We need a terminal that joins one conductor of a 24 V supply cable to one contact in a small plug. Each plug holds three, so 600,000 a year.

Take the conductor's axis and the floor of the plastic cell as datum; y points toward the clamping screw.

- Cell: x ±1.53 mm, y −1.53 to +3.53 mm at the floor. A circuit board lies 7.5 mm above the floor.
- Conductor: up to 0.75 mm², from above.
- Contact: a tang 2.0 mm wide in x, 0.5 mm thick and 1.6 mm high comes up through the floor on the axis and is soldered.
- Screw: M2 × 4 with a flat point, from +y, 3 mm above the floor, tightened to 0.16 N·m.
- Board pin: 0.8 mm, at y = 2.4 mm, sunk 1.6 mm below the terminal's top and soldered. Only two of the three poles have one.

The current is about 20 mA, indoors, at −10 to 50 °C.

The terminal must take solder at both ends and a screw thread between them. I saw it from drawn C360 brass, which drills and taps cleanly, and tin it for soldering.

The block is 3 × 5 × 6.5 mm, which leaves 1 mm under the board. One 2.1 mm hole runs right through. The tang measures √(2.0² + 0.5²) = 2.06 mm across its corners, so it just enters from below, and the conductor comes in from above.

The M2 thread crosses this hole 3 mm up. The screw's lower edge is then at 2 mm, 0.4 mm clear of the tang. The block is longer on the screw's side, which gives 2.45 mm of thread, or six turns.

The pin's hole is 0.85 mm wide and ends 0.6 mm above the thread. Every terminal has it, so one part serves all three poles.

The weak spot is the wall behind the conductor, 0.42 mm at the drill's point. The screw pushes with about 0.16 / (0.2 × 0.002) = 400 N, so this needs a test at full torque.

The part in build123d (millimetres):

```python
"""Terminal. A pillar terminal: the conductor goes in from above and the screw clamps it from the side."""

from build123d import *

TAP_DRILL = {1.6: 1.25, 2: 1.6, 3: 2.5, 4: 3.3}
SOLDER_PIN_D = 0.8
TERMINAL_W, TERMINAL_L, TERMINAL_H, WIRE_HOLE = 3, 5, 6.5, 2.1  # for conductors to 0.75 mm2
CLAMP_Z = 3
TERMINAL_PIN = 2.4
TERMINAL_PIN_DEPTH = 1.6
Y = Vector(0, 1, 0)
Z = Vector(0, 0, 1)


def turned(profile):
    """An outline of (x, radius) revolved about x."""
    with BuildPart() as part:
        with BuildSketch():
            Polygon(*profile, align=None)
        revolve(axis=Axis.X)
    return part.part


def hole(at, way, d, depth):
    return {"at": list(at), "along": list(way), "d": d, "depth": depth}


def tapped(at, way, size, length, depth):
    return hole(at, way, TAP_DRILL[size], depth) | {"tap": size, "tap_depth": length}


def drilled(holes):
    """What drills and taps take away."""
    cuts = []
    for h in holes:
        r, depth = h.get("ream", h["d"]) / 2, h["depth"]
        mouth = [(0, h["tap"] / 2), (h["tap_depth"], h["tap"] / 2), (h["tap_depth"], r)] if "tap" in h else [(0, r)]
        cuts.append(Plane(h["at"], z_dir=h["along"]) * Rot(0, -90, 0) * turned([(0, 0), *mouth, (depth, r), (depth + 0.6 * r, 0)]))
    return cuts


TERMINAL_FACE = TERMINAL_L - TERMINAL_W / 2
TERMINAL_HOLES = [hole((0, 0, TERMINAL_H), -Z, WIRE_HOLE, TERMINAL_H + 0.5), tapped((0, TERMINAL_FACE, CLAMP_Z), -Y, 2, TERMINAL_FACE, TERMINAL_FACE + 0.6),
                  hole((0, TERMINAL_PIN, TERMINAL_H), -Z, SOLDER_PIN_D + 0.05, TERMINAL_PIN_DEPTH)]

with BuildPart() as terminal:
    with Locations((0, TERMINAL_FACE, 0)):
        Box(TERMINAL_W, TERMINAL_L, TERMINAL_H, align=(Align.CENTER, Align.MAX, Align.MIN))
    add(drilled(TERMINAL_HOLES), mode=Mode.SUBTRACT)

result = terminal.part
```
